- This plate joins a drone's rotor motor to the end of its arm and closes the electronics pod below. 160 are needed a year.
- Datum: motor axis, x outward along the arm.
- Motor, on top: 37 mm across, four M3 threads on a 19 mm circle at 45 degrees. Its three phase leads go down into the pod.
- Arm seat, on top: two wings with M3 threads at (-26, ±17.5). Between them a 25 mm round collar and its pinch lug reach below the plate, from x -22 inward. The collar's axis lies 2.5 mm above the plate's top. The arm's supply and signal leads come out of the collar's outer end and go down into the pod there.
- Pod, below: rim of radius 25 mm round the axis, running back to x -44. M3 screws at (8, ±20) and (-38, ±17.5).
- The propeller's wash must get into the pod to cool it.
- Load: 40 N upward at the motor.

All the interfaces lie on two parallel faces, so a flat plate does the job. It is routed from 3 mm 6061-T6 sheet, tumbled and anodised.

The outline follows the pod's rim. A fork 25.6 mm wide opens toward the arm and clears the collar, which is 24.5 mm wide at the plate's top, by 0.55 mm a side. That leaves two tines of 12.2 mm, which carry the motor. At the seat screws the moment is 40 N x 26 mm. Across both tines, less their 3.4 mm holes, that gives about 39 MPa against a yield of 240. Stiffness sets the thickness: a 2 mm plate would bend 3.4 times as far.

Five 4 mm holes on a 21 mm radius and two 14 x 5 mm windows lie round the motor's edge, where the wash can enter. A 5 x 12 mm window passes the phase leads. The arm's leads go down through the fork, which runs on 9 mm past the collar, to x -13. There is also an 8 mm hole on the axis.

The part in OpenSCAD (millimetres):

```openscad
// Motor plate.

$fn = 96;

M3_CLEAR = 3.4;
THICK_PLATE = 3;
POD_R = 25;
POD_BACK = -44;
SEAT_RING = 12.5;
POD_NOSE_SCREWS = [for (y = [-20, 20]) [8, y]];
POD_TAIL_SCREWS = [for (y = [-17.5, 17.5]) [-38, y]];
SEAT_SCREWS = [for (y = [-17.5, 17.5]) [-26, y]];
MOTOR_PCD = 19;
MOTOR_SCREWS = [for (a = [45, 135, 225, 315]) MOTOR_PCD / 2 * [cos(a), sin(a)]];

POD_INLETS = [for (a = [-40:20:40]) 21 * [cos(a), sin(a)]];  // let the propeller's wash into the pod
MOTOR_PLATE_HOLES = [
    [M3_CLEAR, concat(MOTOR_SCREWS, POD_NOSE_SCREWS, POD_TAIL_SCREWS, SEAT_SCREWS)],
    [4, POD_INLETS],
    [8, [[0, 0]]],
];
MOTOR_PLATE_WINDOWS = [[14, 0, 5, 12, 2], for (y = [-20.5, 20.5]) [-4, y, 14, 5, 2]];  // phase leads and two more inlets

module outline(corners, radius) {
    offset(r = radius) offset(delta = -radius) polygon(corners);
}

module rounded_rectangle(wide, long, r) {
    offset(r = r) square([wide - 2 * r, long - 2 * r], center = true);
}

// Round at the outer end, with two rounded corners toward the arm.
module pod_outline(back = POD_BACK, half = POD_R, corner = 9) {
    hull() {
        circle(r = half);
        for (side = [-1, 1])
            translate([back + corner, side * (half - corner)]) circle(r = corner);
    }
}

// The pod's rim, forked for the seat's ring and the leads.
module motor_plate_outline() {
    fork = SEAT_RING + 0.3;
    difference() {
        pod_outline();
        outline([[-50, -fork], [-20, -fork], [-13, -5], [-13, 5], [-20, fork], [-50, fork]], 2);
    }
}

linear_extrude(THICK_PLATE)
    difference() {
        motor_plate_outline();
        for (hole = MOTOR_PLATE_HOLES, point = hole[1])
            translate(point) circle(d = hole[0]);
        for (w = MOTOR_PLATE_WINDOWS)
            translate([w[0], w[1]]) rounded_rectangle(w[2], w[3], w[4]);
    }
```
